Design the heating element of a vacuum furnace that brings a crucible to 1,400 °C.

- Power: 565 W hot. The supply gives at most 60 V and 12.5 A DC.
- Supports: five insulating rings, 1 mm thick at 31 mm pitch, each with 24 holes of 1.2 mm on an 18 mm radius, 15° apart.
- Datum: the bottom ring's lower face. The top ring's upper face is at +125 mm. An earthed shield lies at −6 mm and an earthed washer at +132.5 mm.
- Connections: both ends leave downward from neighbouring holes, through insulating bushes of 1.6 mm bore, and end at −29 mm in crimp splices of 0.9 mm bore.
- Heat should come evenly from all round the crucible.
- The element reaches 1,650 °C at 1e-10 mbar, and must be free to grow.
- It is threaded through the rings by hand.

Quantity: 40 a year.

The supply picks the wire. Threaded through all 24 holes, one wire is 3.2 m long. In 0.8 mm tantalum it has about 0.74 µΩm × 3.2 m / 0.50 mm² = 4.7 Ω hot, so 11 A needs about 52 V. For 565 W, 0.6 mm wire would need about 69 V and 1.0 mm wire about 13.7 A, and the supply gives neither.

Tantalum bears 1,650 °C in vacuum and is soft enough to bend as it is threaded.

The runs are joined by half-circles of 2.35 mm radius, nearly three wire diameters. Twelve upper bends hang on the top ring and carry the wire. The eleven lower bends are free and stop about 3.3 mm above the shield, so each run can lengthen downward. An even number of runs brings both ends out at the bottom, where the splices are. These two tails are straight and run on to −29 mm.

The part in CadQuery (millimetres):

```python
"""Filament. One wire that runs up and down through the rings; its upper bends hang on the top ring.

z points up; the bottom ring's lower face, the brief's datum, lies at z = 190.
"""

from math import cos, radians, sin
import cadquery as cq

POWER_PORT = 180
MOUTH_Z = 326
LIP_Z = MOUTH_Z - 2
CRUCIBLE_WALL = 1
SEAT_Z = LIP_Z - CRUCIBLE_WALL
SEAT_T = 0.5
STACK_PLAY = 1.5
END_SPACER = 6
RINGS = 5
RING_PITCH = 31
RING_T = 1
RUNS, RUN_R, FILAMENT_D, HAIRPIN_SUNK = 24, 18, 0.8, 0.8
CAN_TOP = SEAT_Z - SEAT_T
TOP_RING_Z = CAN_TOP - STACK_PLAY - END_SPACER - RING_T
RING_ZS = [TOP_RING_Z - i * RING_PITCH for i in range(RINGS)]
RUN_START = POWER_PORT + 180 / RUNS
HEATER_BUSH = (3, 1.6, 25)
SPLICE_L = 8
SPLICE_Z = RING_ZS[-1] - HEATER_BUSH[2] - SPLICE_L


def spot(r, angle, z=0):
    return cq.Vector(r * cos(radians(angle)), r * sin(radians(angle)), z)


TAIL_Z, HAIRPIN_ZS = SPLICE_Z + SPLICE_L / 2, (TOP_RING_Z + RING_T - HAIRPIN_SUNK, RING_ZS[-1])

path = []
start = spot(RUN_R, RUN_START, TAIL_Z)
for i in range(RUNS):
    angle, z = RUN_START + i * 360 / RUNS, HAIRPIN_ZS[i % 2] if i < RUNS - 1 else TAIL_Z
    end = spot(RUN_R, angle, z)
    run = cq.Edge.makeLine(start, end)
    path.append(run)
    if i < RUNS - 1:
        start = spot(RUN_R, angle + 360 / RUNS, z)
        path.append(cq.Edge.makeTangentArc(end, run.tangentAt(1), start))

result = (
    cq.Workplane("XY", origin=spot(RUN_R, RUN_START, TAIL_Z).toTuple())
    .circle(FILAMENT_D / 2)
    .sweep(cq.Wire.assembleEdges(path), transition="transformed")
)
```
